On top of the robot's mast we need one part that holds the switches, facing forward, and the camera head.

Datum: mast centre, mast top, back of the mast legs. The legs have 4.5 mm holes 40 mm each side, 15 mm down, and 90 mm each side, 84 mm down. Their inner edges are 30 mm each side down to 38 mm, then spread at 45 degrees.

Switches: a 22 mm stop button with a 38 mm head, slapped with 150 N; a toggle and a fuse holder, both M12; two 3 mm lamps.

The head stands level with the mast top, centred 45 mm behind the legs. Angles run from the robot's left, anticlockwise from above. A 1/4-inch screw rises through its centre. Its pillar has three M3 threads on a 26 mm circle from -25 degrees and two 3 mm pins on 16 mm at -40 and 80. Three lugs take M4 at 38 mm radius from -18 degrees and need 0.5 mm of play.

Push on the head: 50 N, 155 mm up. Four a year.

Switches need an upright face and the head a level one, so a single bent sheet replaces a bracket and its joint. It is 3 mm 5052, which takes the bend, laser-cut with nearly all its holes.

The face is 98 mm wide at the top and spreads to 222 mm to reach the lower mast holes. The stop button sits alone in the middle, 46 mm down, with the toggle and fuse 42 mm to each side below it. The shelf is 98 mm wide and reaches 94 mm back, under all three lugs.

A 50 N push on the head gives 50 x 170 mm = 8.5 N m at the upper screws, or 64 N/mm² in the sheet left between their holes. The slap, taken on a strip between the screw rows, gives 150 x 180 / 4 = 6.8 N m and 96 N/mm². Yield is about 190.

The two pin holes set the camera's direction, so they are drilled in a jig after bending. The lugs' holes are 5.5 mm.

The model, in CadQuery:

```python
"""Panel. x runs to the robot's right, y up and z to the rear; the mast top is at y = 440, the back of the mast legs at z = 0.

The head's places are first worked out with x to the robot's left and y to the rear, the back of the legs at y = -20.
"""

import math
import cadquery as cq

SIDES = (1, -1)  # right, left
CLEAR = {3: 3.4, 4: 4.5, 5: 5.5, 6: 6.6}
PIN_D = 3
MAST_Y = -20
MAST_TOP = 440
MAST_SHOULDER = 410  # the legs slope at 45 degrees from here
MAST_SCREWS = [(40, 425), (90, 356)]
PANEL_T, PANEL_R, PANEL_LOW, SHELF_X, SHELF_Y = 3, 3, 340, 49, 74
PANEL_X = SHELF_X + MAST_SHOULDER - PANEL_LOW - 8
STOP_Z, SWITCH_X, SWITCH_Z, LAMP_X, LAMP_Z = 394, 42, 363, 8, 349
PANEL_SPARE = (-LAMP_X, LAMP_Z + 7, 3)  # over the left lamp
PANEL_HOLES = [(0, STOP_Z, 22.3), PANEL_SPARE, *[(s * SWITCH_X, SWITCH_Z, 12.2) for s in SIDES], *[(s * LAMP_X, LAMP_Z, 3.1) for s in SIDES], *[(s * x, z, CLEAR[4]) for s in SIDES for x, z in MAST_SCREWS]]
HEAD_Y = 25
HEAD = [cq.Location((0, HEAD_Y, 0), (0, 0, 1), 120 * k) for k in range(3)]
BLADE_T = 2
LUG_AT = 36
LUG_SOLE = 11
LUG_PLAY = 0.5
LUGS = [h * cq.Location((LUG_AT, -BLADE_T / 2, MAST_TOP), (0, 0, 1), 180) for h in HEAD]
PILLAR_PCD, PILLAR_PIN_TURN = 16, -40  # two pins through the pillar set the camera's direction
PILLAR_SCREW_PCD = 26
PILLAR_SCREW_TURN = -25


def spot(place, x=0, y=0, z=0):
    return (place * cq.Location((x, y, z))).toTuple()[0]


def ring(d, count, start=0):
    return [(d / 2 * math.cos(a), d / 2 * math.sin(a)) for a in (math.radians(start + 360 * k / count) for k in range(count))]


def both_halves(half):
    return half + [(-x, y) for x, y in reversed(half)]


def flange(reach, length, height, t, r):
    """A wall bent up from a floor on z = 0; its outside lies at y = reach."""
    bend = t + r
    y = reach - bend
    s = math.sqrt(0.5)
    return (
        cq.Workplane("YZ")
        .moveTo(y, 0)
        .threePointArc((y + bend * s, bend - bend * s), (reach, bend))
        .lineTo(reach, height)
        .lineTo(reach - t, height)
        .lineTo(reach - t, bend)
        .threePointArc((y + r * s, bend - r * s), (y, t))
        .close()
        .extrude(length / 2, both=True)
    )


LUG_SCREWS = [spot(lug, 0, LUG_SOLE)[:2] for lug in LUGS]
PILLAR_PINS = ring(PILLAR_PCD, 3, PILLAR_PIN_TURN)[:2]
PILLAR_SCREWS = ring(PILLAR_SCREW_PCD, 3, PILLAR_SCREW_TURN)
SHELF = (MAST_TOP, 2 * SHELF_X, SHELF_Y - MAST_Y)
SHELF_HOLES = [
    (0, HEAD_Y - MAST_Y, CLEAR[6]), *[(x, HEAD_Y + y - MAST_Y, CLEAR[3]) for x, y in PILLAR_SCREWS],
    *[(x, y - MAST_Y, CLEAR[4] + 2 * LUG_PLAY) for x, y in LUG_SCREWS]]  # with play for the lugs
SHELF_PIN_HOLES = [(-x, HEAD_Y + y - MAST_Y) for x, y in PILLAR_PINS]


def panel_face():
    """Seen from behind."""
    face = (
        cq.Workplane("XY")
        .polyline(both_halves([(PANEL_X, PANEL_LOW), (PANEL_X, PANEL_LOW + 8), (SHELF_X, MAST_SHOULDER), (SHELF_X, MAST_TOP - PANEL_T - PANEL_R)]))
        .close()
        .extrude(PANEL_T)
    )
    face = face.edges("|Z").filter(lambda e: abs(e.Center().y - MAST_SHOULDER) < 1).fillet(12)
    face = face.edges("|Z and (<X or >X)").fillet(2)
    for x, z, d in PANEL_HOLES:
        face = face.pushPoints([(x, z)]).circle(d / 2).cutBlind(PANEL_T)
    return face


panel = panel_face().union(flange(*SHELF, PANEL_T, PANEL_R))

shelf_top = cq.Workplane("XZ", origin=(0, MAST_TOP, 0))
for x, back, d in SHELF_HOLES:
    panel = panel.cut(shelf_top.pushPoints([(-x, back)]).circle(d / 2).extrude(PANEL_T))
panel = panel.cut(shelf_top.pushPoints(SHELF_PIN_HOLES).circle(PIN_D / 2).extrude(PANEL_T))  # drilled after bending

result = panel
```
